When a student arrests our balance, an eccentric in the base raises a plate under the beam. This part joins the two.

Heights are from its lower end. A tappet with 7 mm of M5 thread screws in there and rides on the eccentric. The plate lies on the upper end, at 333.8 mm, held by an M5 bolt that reaches 9 mm in. Two reamed 8 mm bores guide the part, one at 25 to 30 mm and the other at 320 to 324 mm. It moves up and down by 3.1 mm.

The return spring and the lifted parts together press with at most 30 N. Sideways play at the top shifts the points that put the beam back in place, so keep it to a few hundredths of a millimetre. It runs dry, indoors, for 100,000 strokes. One per balance, 2,000 a year.

Play at the guides decides this part. I grind it to 7.95 mm over its whole length, which leaves 0.05 mm in the 8 mm bores. With the guides almost 300 mm apart, the rod can hardly lean.

It is plain stainless bar, type 303, which machines well and won't rust in dry guides. Both ends are faced, chamfered by 0.3 mm and tapped M5 to 11 mm, deeper than either screw reaches. About 1.5 mm of metal remains round the threads.

The rod is slender but lightly loaded. Taken as pinned at both ends, it buckles at π² × 193,000 × 196/334² = 3,300 N, against 30 N. A tube would save weight that nobody needs saved and would want plugs for the threads. The two ends are alike, so it can't be fitted upside down.

The model, in CadQuery:

```python
"""Push rod."""

import cadquery as cq

SLIDE_Z = 378
ROD_D = 7.95
ARREST_Z = 33
RELEASED = 8.2
TAPPET_H = 3
ROD_Z = ARREST_Z + RELEASED + TAPPET_H
PITCH = {3: 0.5, 4: 0.7, 5: 0.8, 6: 1, 12: 0.5}


def tapped_hole(d, depth):
    """The cutter for a tapped hole with its core and drill point, going up from the origin."""
    r = d / 2
    core, end = r - PITCH[d] / 2, depth + 3 * PITCH[d]
    wall = [(r, 0), (r, depth), (core, depth), (core, end), (0, end + 0.6 * core)]
    return cq.Workplane("XZ").polyline([(0, 0), *wall]).close().revolve(360, (0, 0), (0, 1))


ROD_L = SLIDE_Z - ROD_Z

hole = tapped_hole(5, 11)

result = (
    cq.Workplane("XY")
    .circle(ROD_D / 2)
    .extrude(ROD_L)
    .faces("<Z or >Z")
    .chamfer(0.3)
    .cut(hole)
    .cut(hole.mirror("XY").translate((0, 0, ROD_L)))
)
```
